- Carries the magnets of a small ten-pole rotor and passes their torque to the shaft. A core is 70 sheets, 35 mm long.
- Shaft: 9.96 mm across, with a keyway 2 mm wide and 0.7 mm deep.
- Magnets: ten arcs of 28°, evenly spaced, 14.44 mm inside and 17.9 mm outside diameter. They are glued on, and one is centred over the keyway.
- The magnets must find their places without a jig.
- Torque 0.96 N m peak, both ways; 3000 rpm.
- Yearly need: 175,000.

A core of 70 sheets in 35 mm sets the sheet at 0.5 mm. Electrical steel from a progressive die suits the quantity and repeats the magnet positions exactly.

The outside is 14.4 mm, 0.02 mm under the magnets for glue. The bore is 10 mm, which leaves a ring 2.2 mm thick. Half a magnet's outer arc is also 2.2 mm wide, so the flux is no denser in the ring than at the magnet's face.

Ten ribs, 0.8 mm wide and 0.5 mm high, stand in the 1 mm gaps between the magnets and space them.

A tongue 1.9 mm wide and 0.6 mm high runs in the keyway with 0.1 mm of play. Peak torque puts about 200 N on the tongues together, some 3 N each, so the glue only has to stop rattle.

The part in build123d (millimetres):

```python
"""Rotor lamination."""

from build123d import *

LAM_T = 0.5
POLES, CORE_D, CORE_BORE, RIB_W, RIB_H = 10, 14.4, 10, 0.8, 0.5
TONGUE_W, TONGUE_H = 1.9, 0.6


def rotor_outline():
    with BuildSketch() as outline:
        Circle(CORE_D / 2)
        with PolarLocations(CORE_D / 2, POLES, 180 / POLES):
            RectangleRounded(2 * RIB_H, RIB_W, 0.25)
        Circle(CORE_BORE / 2, mode=Mode.SUBTRACT)
        with Locations((CORE_BORE / 2, 0)):
            RectangleRounded(2 * TONGUE_H, TONGUE_W, 0.25)
    return outline.sketch


with BuildPart() as lamination:
    extrude(rotor_outline(), LAM_T)

result = lamination.part
```
